We need the right-hand propeller for an underwater thruster: 140 N standing still from 1.85 N m at 1,500 rpm, about 60 N at 3 knots, and useful thrust in reverse.

Positions are along the axis, positive toward the motor. The hub carries a bonded magnet ring, 52 mm outside, 41 mm bore, from -21 to 3 mm. Inside it stands a fixed cup, 39.5 mm across, ending at -28 mm. The fixed motor face is at 4 mm. Behind, a tail cone with the bearings meets the hub at -39 mm. It has a 26 mm spigot reaching into the hub and three M3 threads on a 17.2 mm radius, 120 degrees apart. The duct's throat is 182 mm.

It works in cold sea water to 300 m, with sand and weed. Yearly need: 120, and the shape may still change after tank tests.

At 120 a year, with a shape that may change, a mould doesn't pay. I sinter the propeller in PA12, which makes twisted blades and hollow hub together.

Three blades reach 90 mm radius, 1 mm off the duct. The pitch is 120 mm, so at 1,500 rpm it advances 3 m/s, nearly twice the 3 knot speed. The sections are lenses, equally curved on both faces, so they also work in reverse. Along the axis they thin from about 6 mm at the hub to under 3 mm at the tip, with 1.6 mm edges. A third of the thrust, 47 N at 33 mm outside the hub, bends the root to about 17 MPa.

The hub is 60 mm across. A 52.2 mm bore takes the magnet ring and leaves a 3.9 mm wall. Its floor clears the fixed cup by 1 mm. A 26.2 mm bore centres the tail cone, and three countersunk holes from inside take its screws. Both bores have only 0.2 mm of play, and sintering strays by about 0.3 mm, so they must be sintered 1 mm smaller in diameter than drawn and turned to size.

The model, in build123d:

```python
"""Right propeller."""

from math import cos, radians, sin, tan
from typing import NamedTuple
from build123d import *

Z = Vector(0, 0, 1)
SIDES = (1, -1)  # a blade's two faces: toward the motor, and away from it
PROP_R, PROP_PITCH, BLADES, BLADE_Z, HUB_R = 90, 120, 3, -16, 30  # in its nozzle it gives 140 N for 1.85 N m at 1500 rpm, and 60 N at 3 knots
CUP_END = -28
MAGNETS_Z, CONE_Z = (-21, 3), -39
CLEAR = {3: 3.4, 4: 4.5, 5: 5.5, 6: 6.6, 8: 9, 10: 11}
HEAD = 2.24
POINT = tan(radians(31))  # height of a 118 degree drill's point over its radius


class Bore(NamedTuple):
    """A hole from the point at, along way. Tapped holes have a pitch; a blind one ends in the drill's point."""
    at: Vector
    way: Vector
    d: float
    depth: float
    pitch: float = 0
    blind: bool = False
    sink: float = 0
    seat: tuple = ()  # counterbore or spot face: diameter, depth

    @property
    def drill(self):
        return round(self.d - self.pitch, 1) if self.pitch else self.d

    @property
    def drilled(self):
        return self.depth + 2 * self.pitch * self.blind

    @property
    def mouth(self):
        """Where a screw's head bears."""
        return Plane(self.at + self.way * (self.seat[1] if self.seat else 0), z_dir=-self.way).location


def plain(at, way, d, depth, **more):
    return Bore(Vector(at), Vector(way).normalized(), d, depth, **more)


def clear(at, way, size, depth, sunk=False, **more):
    return plain(at, way, CLEAR[size], depth, sink=HEAD * size * sunk, **more)


def section(points):
    """The half section of a turned shape, from (radius, z) points."""
    return Plane.XZ * Face(Wire.make_polygon([(r, z, 0) for r, z in points]))


def cutters(holes):
    """The room that each hole takes."""
    for h in holes:
        r, top = h.d / 2, h.seat[1] if h.seat else 0
        points = [(0, -0.5)] + ([(h.seat[0] / 2, -0.5), (h.seat[0] / 2, top)] if h.seat else [(max(h.sink / 2, r), -0.5)])
        points += [(h.sink / 2, top), (r, top + h.sink / 2 - r)] if h.sink else [(r, top)] * bool(h.seat)
        if h.blind:
            points += [(r, h.depth)] + [(h.drill / 2, h.depth), (h.drill / 2, h.drilled)] * bool(h.pitch) + [(0, h.drilled + POINT * h.drill / 2)]
        else:
            points += [(r, h.depth + 0.5), (0, h.depth + 0.5)]
        yield Plane(h.at, z_dir=h.way).location * Solid.revolve(section(points), 360, Axis.Z)


def polar(r, angle, z=0):
    return Vector(r * cos(radians(angle)), r * sin(radians(angle)), z)


CONE_SCREW_R, CONE_PILOT_R, MAGNET_R = 17.2, 13, (17.8, 20.5, 26)  # the last holds radii: the skin of the motor's magnet ring, inside the cup, then the bore and skin of the hub's
CONE_SCREWS = [clear(polar(CONE_SCREW_R, 120 * k, CUP_END - 1), -Z, 3, CUP_END - 1 - CONE_Z, sunk=True) for k in range(3)]
BLADE_ROWS = [(24, 27, 7), (45, 25, 5), (68, 26, 3.6), (92, 29, 2.6)]  # radius, half its sweep in degrees, thickness


def blade_section(r, half, thick, hand):
    """A lens-shaped section on the helix, in the plane x = r."""
    faces = []
    for side in SIDES:
        spots = [k / 4 - 1 for k in range(9)]
        faces.append([Vector(r, r * tan(radians(half * u)), BLADE_Z + hand * PROP_PITCH * half * u / 360 + side * (0.8 + (thick / 2 - 0.8) * (1 - u * u))) for u in spots])
    back, face = faces
    return Wire([Edge.make_spline(back), Edge.make_line(back[-1], face[-1]), Edge.make_spline(face[::-1]), Edge.make_line(face[0], back[0])])


hand = 1

low, top = MAGNETS_Z
with BuildPart() as prop:
    with PolarLocations(0, BLADES):
        add(Solid.make_loft([blade_section(*row, hand) for row in BLADE_ROWS]))
    Cylinder(PROP_R, 100, rotation=(0, 0, 60), mode=Mode.INTERSECT)
    revolve(Rot(Z=60) * section([(0, CONE_Z), (HUB_R - 1, CONE_Z), (HUB_R, CONE_Z + 4), (HUB_R, top), (0, top)]), Axis.Z)
    room = [(0, CONE_Z), (CONE_PILOT_R + 0.1, CONE_Z), (CONE_PILOT_R + 0.1, CUP_END - 1), (MAGNET_R[1] + 0.5, CUP_END - 1), (MAGNET_R[1] + 0.5, low),
            (MAGNET_R[2] + 0.1, low), (MAGNET_R[2] + 0.1, top - 0.6), (MAGNET_R[2] + 0.7, top), (0, top)]
    revolve(Rot(Z=60) * section(room), Axis.Z, mode=Mode.SUBTRACT)
    add(list(cutters(CONE_SCREWS)), mode=Mode.SUBTRACT)

result = prop.part
```
